We need the top cover of a 432 mm wide rack UPS. Take the case's underside at mid-width, at the rear panel's outer face, as datum; y runs forward.

The case sides are 1.2 mm thick and painted, with inner faces 429.6 mm apart and top edges at z 264. They have countersunk M4 holes at z 254, y 85, 285 and 500. The rear panel's top flange and the front frame's top flange both lie at z 262.8. M4 threads wait in them at y 10, x ±150, and at y 645, x ±120 and ±200. The chassis ends at y 655.

Another unit hangs 2.2 mm above z 264, and nothing may touch it. The cover must be earthed by an M5 stud at y 45, z 253 on the +x side. It comes off for service. Indoors, 2,000 a year.

With only 2.2 mm above the case, the cover has to finish flush with the case's edges, and a pan head of 3.1 mm would foul the unit above. So the cover nests between the sides, and all six screws through its top are countersunk.

It is one sheet of 1.2 mm steel, turret-punched, bent down 18 mm along both sides and powder-coated. Over the flanges it measures 429.2 mm, which leaves 0.2 mm a side for paint.

The side screws come in from outside through the case, so their threads are in the cover: extruded collars 2.4 mm deep, 10 mm below the top. Front and rear edges stay flat and rest on the flanges that are already there. A 5 mm hole in the right flange takes the earth stud, since paint would insulate the cover from the case.

CAD program (OpenSCAD, mm):

```openscad
// Cover.

$fn = 96;

T = 1.2;
BEND = 2 * T;  // outside radius
COLLAR_H = 1.2;  // extruded and tapped collars
SINK_D = 7.2;  // countersink for an undercut M4 head
SINK_HOLE = 5.5;
FLANGE = 18;
FIT = 0.2;  // room for paint on each side of a flange that nests in a case
HALF = 216;
INNER = HALF - T;
NEST = INNER - FIT;
FRONT = 655;
UPS_H = 264;

COVER_SIDE_SCREWS = [for (y = [85, 285, 500]) [y, UPS_H - 10]];
COVER_FRONT_SCREWS = [for (x = [-200, -120, 120, 200]) [x, FRONT - 10]];
COVER_REAR_SCREWS = [for (x = [-150, 150]) [x, 10]];

eps = 0.01;

// upright section with rounded top corners
module section(half, bottom, top, r) {
    hull() {
        for (x = [r - half, half - r])
            translate([x, top - r]) circle(r);
        translate([-half, bottom]) square([2 * half, top - r - bottom]);
    }
}

// bent sheet with a flange down each side
module sheet() {
    translate([0, FRONT, 0])
        rotate([90, 0, 0])
            linear_extrude(FRONT - 4)
                difference() {
                    section(NEST, UPS_H - FLANGE, UPS_H, BEND);
                    section(NEST - T, UPS_H - FLANGE - 1, UPS_H - T, BEND - T);
                }
}

module countersunk_hole() {
    translate([0, 0, -T - eps])
        cylinder(d = SINK_HOLE, h = T + 2 * eps);
    translate([0, 0, -SINK_D / 2])
        cylinder(r1 = 0, r2 = SINK_D / 2 + eps, h = SINK_D / 2 + eps);
}

difference() {
    union() {
        sheet();

        // rear edge, between the bends
        translate([BEND - NEST, 0, UPS_H - T])
            cube([2 * (NEST - BEND), 4 + eps, T]);

        // tapped collars for the side screws
        for (side = [0, 1])
            mirror([side, 0, 0])
                for (p = COVER_SIDE_SCREWS)
                    translate([NEST - T - COLLAR_H, p[0], p[1]])
                        rotate([0, 90, 0])
                            cylinder(d = 4 + T, h = COLLAR_H + T / 2);
    }

    for (p = COVER_SIDE_SCREWS)
        translate([0, p[0], p[1]])
            rotate([0, 90, 0])
                cylinder(d = 4, h = 2 * HALF, center = true);

    // countersunk holes for the top screws
    for (p = concat(COVER_FRONT_SCREWS, COVER_REAR_SCREWS))
        translate([p[0], p[1], UPS_H])
            countersunk_hole();

    // earth stud
    translate([NEST - T - eps, 45, UPS_H - 11])
        rotate([0, 90, 0])
            cylinder(d = 5, h = T + 2 * eps);
}
```
